- Bottom tray of a benchtop vacuum oven. It stands on four feet and carries the cabinet and the heated chamber.
- Datum: x from the middle, y from the front, z from the underside.
- Cabinet shell: outline 480 x 395 mm, standing at z 30. Its side flanges are 22 wide; M4 screws enter them from below at x ±228, y 76, 188 and 319.
- Two chamber rails, 468 long, 60 wide and 14 high, lie across the floor at y 38 and 188. They are hat sections, hollow underneath over a width of 33.6 and a height of 12.8, which clears the front feet's nuts. A slot in each end, 10 wide and 11 deep, clears the way to the shell's screws at y 188.
- Feet: M6 screws at x ±210, y 30 and 365.
- Insulation, 417 wide, hangs down to z 26.5 between y 13 and 312.5.
- A wire clip's M5 stud stands at x 0, y 371.
- Oven up to 55 kg, samples 30 kg, evenly spread on the shelves. With the door shut, the centre of mass lies at about y 125 by estimate, so each front foot takes 85 x 9.81 x (365 - 125) / 335 / 2 = about 300 N, and each rear one about 120 N.
- Indoor use; 2,000 a year.

Everything stands on this pan, so I fold it from 1.2 mm DC01 steel. It is laser cut and bent, its corners are TIG welded, and it is powder coated once the rails are welded in.

Only the two sides have lips, 22 mm wide to match the shell's flanges. Each side becomes a channel 30 mm high, which carries the rear rail's load to feet 335 mm apart. A lip of that width at the front would run into the insulation, which starts at y 13 and hangs 3.5 mm below the rim.

The shell's screws pass 4.5 mm holes in the lips. Holes of 10 mm in the floor below let screw and driver through.

The rails are 468 mm long, but the lips stand only 436 mm apart. I therefore cut both lips back over 61 mm at the rear, where each rail drops in and then slides forward. The feet get 8.7 mm holes for pressed-in M6 nuts. The front two are pressed in before the front rail covers them.

The part in CadQuery (millimetres):

```python
"""Base pan. Its corners are welded. Origin: middle of the underside."""

import cadquery as cq

WIDTH = 480
DEPTH = 395
SIDE, MID_Y = WIDTH / 2, DEPTH / 2
FOOT_INSET = 30
BASE_H = 30
BASE_T = 1.2
CORNER_GAP = 0.15
M4_CLEAR = 4.5
CLINCH = {3: (4.2, 6.3, 1.5), 4: (5.4, 7.9, 2), 6: (8.7, 11, 4)}  # hole, body, height
BASE_LIP = 22
RAIL_L = 468
RAIL_W = 36
RAIL_BRIM = 12
RAIL_GATE_W = RAIL_W + 2 * RAIL_BRIM + 1  # where the base pan's lips are cut back for the rails
RAIL_GATE = DEPTH - 2 * BASE_T - RAIL_GATE_W / 2
FEET = [(s * (SIDE - FOOT_INSET), y) for s in (-1, 1) for y in (FOOT_INSET, DEPTH - FOOT_INSET)]
RING_Y = (38, 188)  # the base's rails, and the chamber's rings of stiffeners over them
SHELL_SCREW_X, SHELL_SCREW_Y, DRIVER_HOLE = SIDE - 12, 76, 10
SHELL_SCREWS = [(s * SHELL_SCREW_X, y) for s in (-1, 1) for y in (SHELL_SCREW_Y, RING_Y[1], DEPTH - SHELL_SCREW_Y)]  # x, y


def level(z):
    """Sketch in x, y; extrudes upward."""
    return cq.Workplane("XY", origin=(0, 0, z))


def tray(length, width, height, t, end_lip):
    """A pan on z = 0. End walls stand at +-x, side walls at +-y; they butt at the corners. Where these are welded and dressed, the bead is left out"""
    upright = (True, True, False)

    # floor and end walls, with lips turned inward
    run = width - 4 * t
    ends = (
        level(0).box(length, run, height, centered=upright)
        .edges("|Y").fillet(2 * t)
        .cut(level(t).box(length - 2 * t, run, height - 2 * t, centered=upright).edges("|Y").fillet(t))
        .cut(level(height - 2 * t).rect(length - 2 * end_lip, run).extrude(2 * t))
    )

    # floor and side walls
    run = length - 4 * t
    sides = (
        level(0).box(run, width, height, centered=upright)
        .edges("|X and <Z").fillet(2 * t)
        .cut(level(t).box(run, width - 2 * t, height - t, centered=upright).edges("|X and <Z").fillet(t))
    )

    # the flat of each wall runs on into the corners
    end_flats = (
        level(2 * t)
        .pushPoints([((t - length) / 2, 0), ((length - t) / 2, 0)])
        .rect(t, width - 2 * (t + CORNER_GAP))
        .extrude(height - 4 * t)
    )
    side_flats = (
        level(2 * t)
        .pushPoints([(0, (t - width) / 2), (0, (width - t) / 2)])
        .rect(length - 2 * (t + CORNER_GAP), t)
        .extrude(height - 2 * t)
    )
    return ends.union(sides).union(end_flats).union(side_flats)


screws = [(x, y - MID_Y) for x, y in SHELL_SCREWS]
feet = [(x, y - MID_Y) for x, y in FEET]

pan = (
    tray(WIDTH, DEPTH, BASE_H, BASE_T, end_lip=BASE_LIP)
    .cut(level(BASE_H).pushPoints(screws).circle(M4_CLEAR / 2).extrude(BASE_T, both=True))
    # the screws and their driver pass here
    .cut(level(0).pushPoints(screws).circle(DRIVER_HOLE / 2).extrude(BASE_T, both=True))
    # the rails drop in here, and slide forward under the lips
    .cut(level(BASE_H).center(0, RAIL_GATE - MID_Y).rect(RAIL_L + 1, RAIL_GATE_W).extrude(-BASE_T))
    .cut(level(0).pushPoints(feet).circle(CLINCH[6][0] / 2).extrude(BASE_T, both=True))
)

result = pan
```
